- Outer tube of a telescoping strut. It slides over the strut's body, keeps it straight and covers the drive inside.
- Datum: the shoulder of the fork that closes the top, 25 mm across. Distances run down from it, at mid stroke.
- Fork: M23 × 0.5 external thread from 1 to 3.7 mm, then a 22.29 mm register to 6.5 mm, which must be centred on the running surface.
- Below the register sits a rubber O-ring, 20 × 2 mm, which must stay put by its own spring.
- Body: 23 mm across, carrying two acetal guide rings of 23.22 mm at 17 to 20 mm and 37 to 40 mm. Its upper end is at 15.5 mm, and lands on the O-ring as a buffer, squeezing it by 0.6 mm at the inner hard stop. Its lower end is at 59 mm, and a moving joint starts below that.
- Stroke: ±7.6 mm to the hard stops. Both rings stay covered.
- Thrust bypasses this part; side forces are a few newtons. Clean, dry air.
- 1,800 a year.

Length follows from the stroke. Fully out, the lower ring's edge is 47.6 mm below the shoulder; fully in, the body's end is at 51.4 mm. A 50.5 mm sleeve covers the ring by 2.9 mm and stays above the joint.

The running bore is 23.3 mm, which gives the guide rings at least 0.08 mm of play. With little side force a 0.85 mm wall is enough, and the outside matches the fork's 25 mm. At the top the bore steps in to a 22.3 mm register, then opens to the M23 thread. The O-ring, 24 mm across when free, springs into the running bore just below that step.

Register and bore have to share an axis. Both are turned from the lower end in one chucking, from stainless tube, and the thread is cut afterwards from the other end. The thread only draws the fork tight. A flare at the lower mouth leads the guide rings in.

The model, in CadQuery:

```python
"""Sleeve. Z runs up the strut: the fork's shoulder, the brief's datum, is at z = 71, and the lower end at z = 20.5."""

import cadquery as cq

FINE = 0.5  # pitch of the M23 thread
LEAD_IN = 0.3
SLEEVE_D, SLEEVE_BORE, SLEEVE_Z, SLEEVE_TOP = 25, 23.3, 20.5, 71
SLEEVE_THREAD, SLEEVE_THREAD_Z = 23, 67
SKIRT_D, SKIRT_Z, SKIRT_LAND_TOP = 22.3, 64.5, 66.2  # the fork's register
SLEEVE_OUT = [(SLEEVE_D - 0.4, SLEEVE_Z), (SLEEVE_D, SLEEVE_Z + 0.2), (SLEEVE_D, SLEEVE_TOP - 0.2), (SLEEVE_D - 0.4, SLEEVE_TOP)]
SLEEVE_IN = [(SLEEVE_BORE + 0.5, SLEEVE_Z), (SLEEVE_BORE, SLEEVE_Z + 0.6), (SLEEVE_BORE, SKIRT_Z), (SKIRT_D, SKIRT_Z), (SKIRT_D, SKIRT_LAND_TOP),
             (SLEEVE_THREAD - FINE, SKIRT_LAND_TOP + LEAD_IN), (SLEEVE_THREAD - FINE, SLEEVE_THREAD_Z), (SLEEVE_THREAD, SLEEVE_THREAD_Z), (SLEEVE_THREAD, SLEEVE_TOP)]

sleeve = (
    cq.Workplane("XZ")
    .polyline([(d / 2, z) for d, z in SLEEVE_OUT + SLEEVE_IN[::-1]])
    .close()
    .revolve(360, (0, 0), (0, 1))
)

result = sleeve
```
